- Purpose: carry the sprung roller that presses on the outer face of a rail head and keeps an inspection robot on the track.
- Datum: the face toward the springs, and the middle of the four springs.
- Four guide pins with M5 threads at ±37 mm along the rail and ±27 mm in height. Springs up to 16 mm across seat around them.
- An M6 eye bolt, 16 mm below the middle, pulls the part back by hand lever.
- A stop screw meets the datum face 20 mm along and 4 mm up.
- The roller hangs on a vertical M8 screw whose axis is 25 mm in front of the datum. Its spacer seats 5 mm below the middle, level with the rail top. The rail touches the roller 16 mm lower, where it is 32 mm across.
- Spring force toward the rail: 43 N at rest, 94 N after 21 mm of travel.
- The frame's underside is 68 mm above the middle.
- Outdoors; 60 a year.

The springs need a flat seat and the roller needs an arm in front of it. I mill both in one piece from 6061-T6, so no joint can shift the roller. Tumbling and anodising follow.

The plate is 94 × 76 × 8 mm. It covers all four spring seats, gives the stop screw a solid face, and provides 8 mm of thread for the M5 pins and the M6 eye bolt.

The lug is 24 mm wide and 16 mm high, and reaches 26 mm beyond the plate. Its underside is the spacer's seat, level with the rail top. The M8 thread runs through its full height.

At 94 N, acting 24 mm below the lug's middle, bending at the M8 hole is 94 × 24 / (16 × 16² / 6) = 3.3 MPa. Thread depth sets the sizes, not strength.

The part in OpenSCAD (millimetres):

```openscad
// Carrier. The springs press it toward the rail; the roller hangs from its lug.
//
// Drawn lying on its datum face, about the middle of the springs: x runs along the rail, y up and z toward the rail.

$fn = 96;

SIDES = [-1, 1];
AXLE_Z = 155;
ROLLER_D = 80;
RAIL_TOP = AXLE_Z - ROLLER_D / 2;
HEAD_Z = 120;
HEAD_W = 94;
HEAD_H = 76;
HEAD_R = 4;
SPRING_Y = 37;
SPRING_Z = 27;
CARRIER_X = -73;
CARRIER_T = 8;
LUG_L = 26;
LUG_W = 24;
LUG_H = 16;
GUIDE_X = -48;
EYE_Z = -16;
LUG_Y = RAIL_TOP - HEAD_Z;
eps = 0.01;

// A thread Mm, tapped through.
module tapped(m, depth) {
    translate([0, 0, -eps])
        cylinder(d = m, h = depth + 2 * eps);
}

module pad(w, h, r) {
    offset(r = r)
        square([w - 2 * r, h - 2 * r], center = true);
}

difference() {
    union() {
        linear_extrude(CARRIER_T)
            pad(HEAD_W, HEAD_H, HEAD_R);
        translate([-LUG_W / 2, LUG_Y, 0])
            cube([LUG_W, LUG_H, CARRIER_T + LUG_L]);
    }

    for (i = SIDES, j = SIDES)
        translate([i * SPRING_Y, j * SPRING_Z, 0])
            tapped(5, CARRIER_T);
    translate([0, EYE_Z, 0])
        tapped(6, CARRIER_T);

    translate([0, LUG_Y, GUIDE_X - CARRIER_X])
        rotate([-90, 0, 0])
            tapped(8, LUG_H);
}
```
